One body must hold both drives of a two-wheeled cat toy; 200,000 a year. From the axle on the middle plane (x forward, y up, z right, mm), the right train has its wheel shaft at (0, 0), 1.5 mm gear pins at (8.94, -0.78) and (17.43, 1.41), and a motor at (14.78, 6.60), front face at z = 7.8; the left train is the same turned over about x. Motors are 15 long, 12 across, 10 over flats lying above and below, with a 4 mm front boss. Caps 1 thick, 12.94 across and 10.94 over flats, press in flush behind the motors, and each motor's two 0.8 mm leads leave forward inside its cap. Gear covers seat at z = ±9.9, each with 1.7 x 6 screws at (4.4, ±10.3) and 1.7 mm pegs at (7.1, ±9.3). The shafts' 2.9 journals start at z = ±0.7, need 0.15 end clearance and press with up to 32 N. Shell screws clamp lugs, 1.2 thick from y = -0.3 up, at x = 25.6 and -12.7, z = ±5.8. A 20 wide cell lies on 1 mm foam tape, stuck on top at y = 13, and a 6 high plug, notched 0.3 above and below at x = -15.9, enters 8 deep from x = -20.5, its middle at y = 8.8.

Gear centres hold best when one tool cuts them, so both trains share a single ABS moulding, parted on its middle plane. Each half of the mould forms one train's seats and the other train's motor pocket.

The motors lie one above the other and enter from opposite sides. Each pocket has 0.08 mm of play at its deep end, and four crush ribs grip the can's flats with 0.04 mm of squeeze. The front boss presses into its own bore, which sets the motor's centre.

Each shaft bore is 3.0 mm at its deep end, where the journal runs, and widens outward with draft. Its floor, 0.55 mm from the middle plane, gives the end clearance and leaves a 1.1 mm web between the two shafts.

The lugs are 1.3 mm thick on the middle plane, 0.1 mm more than asked, to make up for draft: 0.55° a side leaves 1.19 mm at the screws. That is 0.01 mm short of the 1.2 mm asked, so the lugs have no built-in pinch there, and the screws must draw the shells onto them. The top forms the cell's shelf. Behind it, two jaws with 0.3 mm bumps hold the plug by its notches, so it can still be pulled out.

The model, in build123d:

```python
"""Gear case."""

import math
from functools import cache
from build123d import *

TAIL = -20.5
THIN_WALL = 1.2
PRESS = 0.04
LEAD_IN = 0.3
FINE_DRAFT = 0.6
LEAST_DRAFT = 0.55
PILOT_D = 1.35
SHELL_CLEAR_D = 2.3
FRONT_SCREW_X, REAR_SCREW_X, SHELL_SCREW_Y = 25.6, -12.7, 5.8
FRONT_SCREWS = [(FRONT_SCREW_X, s * SHELL_SCREW_Y) for s in (-1, 1)]
REAR_SCREWS = [(REAR_SCREW_X, s * SHELL_SCREW_Y) for s in (-1, 1)]
WHEEL_R = 18
AXLE_Z = WHEEL_R
FINE_MODULE = 0.3
MODULE = 0.4
SHIFT = 0.4
TIP_RELIEF = 0.1
CLOSER = 0.03  # the centres stand this much closer, as load pushes the gears apart on their pins
MOTOR_TEETH, FIRST_TEETH, PINION_TEETH, SECOND_TEETH, OUTPUT_TEETH = 9, 30, 10, 34, 35
SECOND_ANGLE, FIRST_ANGLE, MOTOR_ANGLE = -5, 14.5, 117  # the motor's pinion passes the second gear's wheel by 0.6
CASE_FACE = 9.9
PAD = 0.3
END_PLAY = 0.15
PAD_D = 3
PIN_D = 1.5
GEAR_PIN_L = 8
GEAR_PIN_FROM = 8.4
SHAFT_D = 3
SHAFT_FROM = 0.7
SHAFT_CHAMFER = 0.3
BEARING_BORE = 3.1
JOURNAL_D = 2.9
BEARING_D = 5.4
MOTOR_D = 12
MOTOR_FLATS = 10
MOTOR_FACE = 7.8
MOTOR_PLAY, POCKET_DRAFT, CRUSH_X, CRUSH_R, CRUSH_L = 0.08, 0.8, 2.2, 0.6, 2.5  # round the can; ribs that grip its flats
LID_T = 1
LID_PLAY = 0.45
LEAD_WAY_W = 2.6
LEAD_WAY_H = 0.9
MOTOR_BOSS_D = 4
CASE_REAR, CASE_FRONT, CASE_TOP, CASE_CORNER_R, CORING_TO = 2.4, 22.2, 13, 4.5, 7.1
GEAR_ROOM, CORE_HOLES, CORE_HOLE_D = 0.5, (11.5, 20.1), 1.5
COVER_SCREW = (4.4, 10.3)
PEG = (7.1, 9.3)
PEG_D = 1.7
LUG_REACH, LUG_HALF_WIDTH = 2.7, 8.8
BOARD_Z = 18.9
LUG_Z = BOARD_Z - THIN_WALL
CELL_L = 31.5
CELL_X = 5.9
SLOT_H = 6
SLOT_DEPTH = 8
JAW_W = 6.6
JAW_REAR = -17.2
DETENT_X = -15.9
DETENT = 0.3
BASE = (Align.CENTER, Align.CENTER, Align.MIN)
TOP = (Align.CENTER, Align.CENTER, Align.MAX)
FAR = 80  # beyond every piece


def polar(origin, distance, angle):
    return (origin[0] + distance * math.cos(math.radians(angle)), origin[1] + distance * math.sin(math.radians(angle)))


SECOND_AT = polar((0, 0), MODULE * (PINION_TEETH + OUTPUT_TEETH) / 2 - CLOSER, SECOND_ANGLE)
FIRST_AT = polar(SECOND_AT, MODULE * (PINION_TEETH + SECOND_TEETH) / 2 - CLOSER, FIRST_ANGLE)
MOTOR_AT = polar(FIRST_AT, FINE_MODULE * (MOTOR_TEETH + FIRST_TEETH) / 2 - CLOSER, MOTOR_ANGLE)
COVER_SCREWS = [(COVER_SCREW[0], s * COVER_SCREW[1]) for s in (-1, 1)]
PEGS = [(PEG[0], s * PEG[1]) for s in (-1, 1)]


def post(at, d, z0, z1, draft=FINE_DRAFT):
    """A round post along z, d across at z0, that widens by its draft toward z1."""
    grow = abs(z1 - z0) * math.tan(math.radians(draft))
    return Solid.make_cone(d / 2, d / 2 + grow, abs(z1 - z0), Plane((*at, z0), x_dir=(1, 0, 0), z_dir=(0, 0, z1 - z0)))


def turned_over(shape):
    """The same feature for the other gear train."""
    return shape.rotate(Axis.X, 180)


def tip_radius(teeth, module, shift):
    """Only the pinions are topped, as their shifted teeth would be pointed."""
    return module * (teeth / 2 + 1 + shift - (TIP_RELIEF if shift > 0 else 0))


def can_outline(more=0):
    """The motor can's section: round, with two flats."""
    with BuildSketch() as can:
        Circle(MOTOR_D / 2 + more)
        Rectangle(2 * MOTOR_D, MOTOR_FLATS + 2 * more, mode=Mode.INTERSECT)
    return can.sketch


@cache
def motor_pocket():
    """Closed toward its own gear train. The motor slides in from the far side, between four ribs; the cap's seat and the leads' way are at the mouth."""
    with BuildPart() as pocket:
        with BuildSketch(Plane.XY.offset(-CASE_FACE)):
            with Locations(MOTOR_AT):
                add(can_outline(MOTOR_PLAY + (CASE_FACE + MOTOR_FACE) * math.tan(math.radians(POCKET_DRAFT))))
        extrude(amount=CASE_FACE + MOTOR_FACE, taper=POCKET_DRAFT)
        with Locations((*MOTOR_AT, MOTOR_FACE)):
            with GridLocations(2 * CRUSH_X, MOTOR_FLATS + 2 * CRUSH_R - PRESS, 2, 2):
                Cylinder(CRUSH_R, CRUSH_L, align=TOP, mode=Mode.SUBTRACT)
                with Locations((0, 0, -CRUSH_L)):
                    Cone(CRUSH_R / 2, CRUSH_R, 1, align=TOP, mode=Mode.SUBTRACT)
        with BuildSketch(Plane.XY.offset(LID_T - CASE_FACE)):
            with Locations(MOTOR_AT):
                add(can_outline(LID_PLAY))
        extrude(amount=-LID_T - 1)
        with Locations((*MOTOR_AT, LID_T + LEAD_WAY_H - CASE_FACE)):
            Box(CASE_FRONT, LEAD_WAY_W, LID_T + LEAD_WAY_H + 1, align=(Align.MIN, Align.CENTER, Align.MAX))
    return pocket.part


def both_ways(sketch, half, draft=FINE_DRAFT):
    """A sketch on z = 0 drawn out to both sides, with draft away from that plane."""
    half_body = extrude(sketch, amount=half, dir=(0, 0, 1), taper=draft, mode=Mode.PRIVATE)
    return half_body.fuse(half_body.mirror(Plane.XY))


@cache
def make_gear_case():
    """In the frame of the right train."""
    round_r = tip_radius(OUTPUT_TEETH, MODULE, -SHIFT) + GEAR_ROOM + THIN_WALL
    lug, slot_top, slot_back = LUG_Z - AXLE_Z, CASE_TOP - THIN_WALL, TAIL + SLOT_DEPTH
    slot_floor, shelf_rear, web = slot_top - SLOT_H, CELL_X - CELL_L / 2, SHAFT_FROM - END_PLAY
    with BuildSketch() as outline:
        with Locations(((CASE_REAR + CASE_FRONT) / 2, 0)):
            Rectangle(CASE_FRONT - CASE_REAR, 2 * CASE_TOP)
        fillet(outline.vertices().group_by(Axis.X)[-1], CASE_CORNER_R)
        fillet(outline.vertices().group_by(Axis.X)[0].sort_by(Axis.Y)[0], 2)
        Circle(round_r)
        with Locations((shelf_rear, slot_top)):  # shelf for the cell
            Rectangle(CASE_REAR + 1 - shelf_rear, THIN_WALL, align=Align.MIN)
    with BuildSketch() as lugs:  # clamped between the shells' bosses
        for x0, x1 in ((REAR_SCREW_X - LUG_REACH, 0.5 - round_r), (CASE_FRONT - 0.5, FRONT_SCREW_X + LUG_REACH)):
            with Locations((x0, lug - 0.05)):
                Rectangle(x1 - x0, THIN_WALL + 0.1, align=Align.MIN)
    with BuildSketch() as jaws:  # the plug's slot
        Polygon((shelf_rear + 1, CASE_TOP), (JAW_REAR, CASE_TOP), (JAW_REAR, slot_top + 0.3), (DETENT_X, slot_top - DETENT), (DETENT_X + 0.7, slot_top), (slot_back, slot_top),
                (slot_back, slot_floor), (DETENT_X + 0.7, slot_floor), (DETENT_X, slot_floor + DETENT), (JAW_REAR, slot_floor - 0.3), (JAW_REAR, slot_floor - THIN_WALL), (slot_back, slot_floor - THIN_WALL),
                (slot_back, lug + 0.5), (slot_back + THIN_WALL, lug + 0.5), (slot_back + THIN_WALL, slot_top), (shelf_rear + 1, slot_top), align=None)
    with BuildSketch(Plane.XY.offset(web)) as coring:
        Circle(round_r - THIN_WALL - 0.15)
        with Locations((CORING_TO, 0)):
            Rectangle(FAR, FAR, align=(Align.MIN, Align.CENTER), mode=Mode.SUBTRACT)
    with BuildPart() as hollow:
        extrude(coring.sketch, amount=CASE_FACE, taper=-FINE_DRAFT)
        add(post((0, 0), BEARING_D, CASE_FACE + 1, 0), mode=Mode.SUBTRACT)
        add(post((0, 0), JOURNAL_D + BEARING_BORE - SHAFT_D, web, CASE_FACE + 1))  # the shaft runs in the deep end
        with Locations((0, 0, CASE_FACE - SHAFT_CHAMFER)):
            Cone(BEARING_BORE / 2, BEARING_BORE / 2 + 1, 1, align=BASE)
        add([post(at, PILOT_D - 0.15, web, CASE_FACE + 1) for at in COVER_SCREWS])
        add([post(at, PEG_D - 0.1, web, CASE_FACE + 1) for at in PEGS])
        add([post((x, 0), CORE_HOLE_D, web, CASE_FACE + 1) for x in CORE_HOLES])
        with Locations(*[(*at, GEAR_PIN_FROM) for at in (FIRST_AT, SECOND_AT)]):
            Cylinder(PIN_D / 2 + 0.01, GEAR_PIN_L, align=BASE)
        with Locations((*MOTOR_AT, MOTOR_FACE)):
            Cylinder((MOTOR_BOSS_D - PRESS) / 2, CASE_FACE, align=BASE)
            Cone(MOTOR_BOSS_D / 2 + LEAD_IN / 2, MOTOR_BOSS_D / 2 - LEAD_IN / 2, LEAD_IN, align=BASE)
    with BuildPart() as case:
        add(both_ways(outline.sketch, CASE_FACE))
        add(both_ways(lugs.sketch, LUG_HALF_WIDTH, LEAST_DRAFT))
        add(both_ways(jaws.sketch, JAW_W / 2))
        for way in (1, -1):
            with Locations(*[(x, way * y, way * CASE_FACE) for x, y in (FIRST_AT, SECOND_AT)]):
                Cylinder(PAD_D / 2 - 0.1, 2 * PAD)  # thrust pads
        for room in (hollow.part, motor_pocket()):
            add([room, turned_over(room)], mode=Mode.SUBTRACT)
        with BuildSketch(Plane.XZ.offset(-lug - THIN_WALL - 0.2)):
            with Locations(*[(x, y + math.copysign(2, y)) for x, y in FRONT_SCREWS + REAR_SCREWS]):
                SlotCenterToCenter(4, SHELL_CLEAR_D, rotation=90)
        extrude(amount=THIN_WALL + 0.4, mode=Mode.SUBTRACT)
    return case.part


result = make_gear_case()
```
